Closes the front of a slider and supports the free end of its ball screw. Datum: joint face y = 0 with the base toward +y, screw line x = 0, underside z = 0; mm.

- Bearing 6 x 15 x 5 at y 4 to 9, axis z 25. It is fixed on the screw and must be free to move with it along y. The screw's tip is at y 1; a clip 11 across sits ahead of the bearing.
- Urethane buffer: plug 15 across and 4 long, head seated at y 15. The carriage can press on it with 125 N.
- Base: M3 threads at x ±22, z 4.5 and 18. Two 3 mm dowels at x ±12, z 3.5 stand out 2.5.
- Side covers, 2 thick, rest at z 38: M3 at x ±13, y 4.3.
- Dust strip and clamp rest at z 40: M3 at x ±4.5, y 1.
- No more than 8 may stand ahead of the base. Screw heads may not project.
- 6,000 a year.

Plate, bearing boss and cover shelf spring from one joint face, which suits a die casting in A380. Bearing seat and dowel holes are cut in one set-up, since together they put the screw on the guide's axis. The joint face stays as cast, with no stock left on it.

The 15.01 mm bore runs from y 2.5 to the boss face at y 15. The bearing has 1.5 mm free ahead of it and 2 mm behind, before the buffer's plug. A smaller cast pocket clears the screw's tip. The boss is 21.5 mm across at its root, about 3.2 mm of wall, and takes the buffer's push straight into the plate.

One dowel enters a round hole and the other a slot, so their spacing cannot jam the joint. Both are blind, so neither opens at the front.

The plate is 4 mm thick. Counterbores 1.8 mm deep hide low button heads and leave 2.2 mm under them. An 8 mm shelf carries covers and clamp on two milled levels.

The model, in FreeCAD:

```python
"""Front housing."""

import math

import FreeCAD as App
import Part
from FreeCAD import Vector

PITCH = {2: 0.4, 2.5: 0.45, 3: 0.5, 4: 0.7}
CLEAR = {2: 2.4, 2.5: 2.9, 3: 3.4}
LEAD_IN = 0.4  # chamfer at the mouth of each seat
STOCK = 0.4  # left on a casting where it is machined
AXIS_Z = 25  # screw's axis above the underside
STROKE = 100
OVERTRAVEL = 3
BASE_L, BASE_W = 220, 52
BASE_H = 22.5
LEDGE_Z = 21
FLOOR_Z = 7
MOUNT_X = 12
END_SCREWS = [(x, z) for x in (-22, 22) for z in (4.5, 18)]
DOWELS, DOWEL_D, DOWEL_L = [(-MOUNT_X, 3.5), (MOUNT_X, 3.5)], 3, 10  # at each end; they put both of the screw's bearings on the guide's axis
FRONT_DOWEL = 7.5
DOWEL_FREE = DOWEL_D + 0.02
DOWEL_SLOT = DOWEL_D + 0.6
DOWEL_PILOT, DOWEL_BLIND, REAM_ROOM = DOWEL_D - 0.2, DOWEL_L - FRONT_DOWEL + 0.2, 0.5  # blind in the front housing
CAR_L = 66
TRAVEL = (BASE_L / 2 - STROKE / 2 - OVERTRAVEL, BASE_L / 2 + STROKE / 2 + OVERTRAVEL)
FLANGE_T = 5
BUFFER_H = 4
FRONT_STOP = TRAVEL[0] - CAR_L / 2 - FLANGE_T - BUFFER_H
SMALL_D = 15
DECK_Z = 40
DECK_T = 2
SIDE_SCREW_X, SIDE_SCREW_Y, CLAMP_SCREW_X, CLAMP_SCREW_Y = 13, 4.3, 4.5, 1  # y from each end of the base
FRONT_T = 4
HOUSING_X = 24.6
SHELF_X, SHELF_Z, SHELF_L, SEAT_X, SEAT_R = 16.8, 33.5, 8, 7.4, 1.6
DECK_TAP = 6
FRONT_BOSS_D = 21.5
FAR_FLOOR = 2.5
FAR_ROOM = 12.5
HEAD_ROOM = 6.2
FRONT_SINK = 1.8
REAR = Vector(0, 1, 0)
FRONT = Vector(0, -1, 0)


def outline(corners, y, inset=0):
    """A wire at y round (x, z, radius) corners, anticlockwise in x and z."""
    points = [Vector(x, y, z) for x, z, _ in corners]
    arcs = []
    for i, (_, _, radius) in enumerate(corners):
        p = points[i]
        u = (p - points[i - 1]).normalize()
        v = (points[(i + 1) % len(points)] - p).normalize()
        out_u, out_v = Vector(u.z, 0, -u.x), Vector(v.z, 0, -v.x)
        bend = radius if out_u.dot(v) < 0 else -radius  # negative in an inner corner
        reach = radius * math.tan(u.getAngle(v) / 2)
        centre = p - u * reach - out_u * bend
        arcs.append((
            centre + out_u * (bend - inset),
            centre + (out_u + out_v).normalize() * (bend - inset),
            centre + out_v * (bend - inset),
        ))
    edges = []
    for i, (start, middle, end) in enumerate(arcs):
        edges.append(Part.LineSegment(arcs[i - 1][2], start).toShape())
        edges.append(Part.Arc(start, middle, end).toShape())
    return Part.Wire(edges)


def both_sides(half):
    return [*half, *[(-x, z, r) for x, z, r in half[::-1]]]


def round_far_edge(body, y, radius):
    return body.makeFillet(radius, [e for e in body.Edges if abs(e.CenterOfMass.y - y) < 0.001])


def cored(corners, way, depth, draft):
    """A drafted boss that starts at y = 0."""
    inset = depth * math.tan(math.radians(draft))
    return Part.makeLoft([outline(corners, 0), outline(corners, way.y * depth, inset)], True, True)


def cored_round(d, y, way, depth, draft, radius=0):
    """A drafted round pocket or boss on the screw's axis, with its far edge rounded."""
    end = d / 2 - depth * math.tan(math.radians(draft))
    core = Part.makeCone(d / 2, end, depth, Vector(0, y, AXIS_Z), way)
    return round_far_edge(core, y + way.y * depth, radius) if radius else core


def tapped(d, depth, place):
    """The room of a blind thread and of its drill, down from place."""
    down = Vector(0, 0, -1)
    return [
        Part.makeCylinder(d / 2, depth, place, down),
        Part.makeCylinder((d - PITCH[d]) / 2, depth + 2 * PITCH[d], place, down),
    ]


def seat(d, depth, place, way, edge=LEAD_IN):
    """The room of a bore with its lead-in."""
    return [
        Part.makeCylinder(d / 2, depth, place, way),
        Part.makeCone(d / 2 + edge, d / 2, edge, place, way),
    ]


def housing_section(top, radius=3.3):
    side = BASE_W / 2
    return both_sides([(side, 0.5, 1.6), (side, LEDGE_Z - 0.5, 3), (HOUSING_X, BASE_H + 0.5, 3), (HOUSING_X, top, radius)])


def shelf_section():
    """What carries side covers and strip clamp, as cast."""
    wing, top = DECK_Z - DECK_T + STOCK + 0.2, DECK_Z + STOCK
    return both_sides([(SHELF_X, SHELF_Z, 1.5), (SHELF_X, wing, 1), (SEAT_X + STOCK + 0.2, wing, 0.5), (SEAT_X + STOCK + 0.2, top, 0.8)])


def deck_cuts(reach):
    """Milled seats and threads for side covers and clamp. The top is faced as far forward as reach."""
    cuts = [Part.makeBox(2 * BASE_W, reach + SHELF_L + 1, STOCK + 0.2, Vector(-BASE_W, -reach, DECK_Z))]
    width = SHELF_X + 3 - SEAT_X
    for x in (-SHELF_X - 3, SEAT_X):
        wing = Part.makeBox(width, SHELF_L + 3, DECK_T, Vector(x, 0, DECK_Z - DECK_T))
        upright = [e for e in wing.Edges if abs(e.Vertexes[0].Z - e.Vertexes[1].Z) > 0.001]
        cuts.append(wing.makeFillet(SEAT_R, upright))
    for side in (-1, 1):
        cuts += tapped(3, DECK_TAP, Vector(side * CLAMP_SCREW_X, CLAMP_SCREW_Y, DECK_Z))
        cuts += tapped(3, DECK_TAP, Vector(side * SIDE_SCREW_X, SIDE_SCREW_Y, DECK_Z - DECK_T))
    return cuts


def roots(part):
    """Where boss and shelf spring from a housing's joint face."""
    found = []
    for e in part.Edges:
        c = e.CenterOfMass
        if abs(c.y) < 0.01 and abs(c.x) <= SHELF_X and FLOOR_Z <= c.z <= SHELF_Z + 0.1:
            found.append(e)
    return found


def dowel_seats():
    """A hole and a slot for the base's two dowels."""
    x, z = DOWELS[0]
    hole = Part.makeCylinder(DOWEL_FREE / 2, DOWEL_BLIND, Vector(x, 0, z), FRONT)
    x, z = DOWELS[1]
    r, half = DOWEL_FREE / 2, (DOWEL_SLOT - DOWEL_FREE) / 2
    a, b = Vector(x - half, 0, z - r), Vector(x + half, 0, z - r)
    c, d = Vector(x + half, 0, z + r), Vector(x - half, 0, z + r)
    slot = Part.Wire([
        Part.LineSegment(a, b).toShape(),
        Part.Arc(b, Vector(x + half + r, 0, z), c).toShape(),
        Part.LineSegment(c, d).toShape(),
        Part.Arc(d, Vector(x - half - r, 0, z), a).toShape(),
    ])
    return [hole, Part.Face(slot).extrude(FRONT * DOWEL_BLIND)]


def cast_front_housing():
    plate = cored(housing_section(DECK_Z + STOCK + 0.05), FRONT, FRONT_T, 2.5)
    plate = round_far_edge(plate, -FRONT_T, 1)
    shelf = cored(shelf_section(), REAR, SHELF_L, 2)
    boss = cored_round(FRONT_BOSS_D, 0, REAR, FRONT_STOP, 1.5, 0.6)
    casting = plate.fuse(shelf).fuse(boss)
    casting = casting.makeFillet(0.6, roots(casting))
    casting = casting.cut(cored_round(SMALL_D - 2 * STOCK, FRONT_STOP, FRONT, FRONT_STOP - FAR_FLOOR - STOCK, 2.8))
    return casting.cut(cored_round(FAR_ROOM, FAR_FLOOR + STOCK, FRONT, FAR_FLOOR + STOCK + 0.5, 5, 0.4))


cuts = seat(SMALL_D + 0.01, FRONT_STOP - FAR_FLOOR, Vector(0, FRONT_STOP, AXIS_Z), FRONT)
for x, z in END_SCREWS:
    cuts.append(Part.makeCylinder(CLEAR[3] / 2, FRONT_T, Vector(x, -FRONT_T, z), REAR))
    cuts.append(Part.makeCylinder(HEAD_ROOM / 2, FRONT_SINK, Vector(x, -FRONT_T, z), REAR))
cuts += dowel_seats()
cuts.append(Part.makeCylinder(DOWEL_PILOT / 2, DOWEL_BLIND + REAM_ROOM, Vector(DOWELS[0][0], 0, DOWELS[0][1]), FRONT))
cuts += deck_cuts(FRONT_T)

housing = cast_front_housing()
for cut in cuts:
    housing = housing.cut(cut)

result = housing.removeSplitter()
Part.show(result)
```
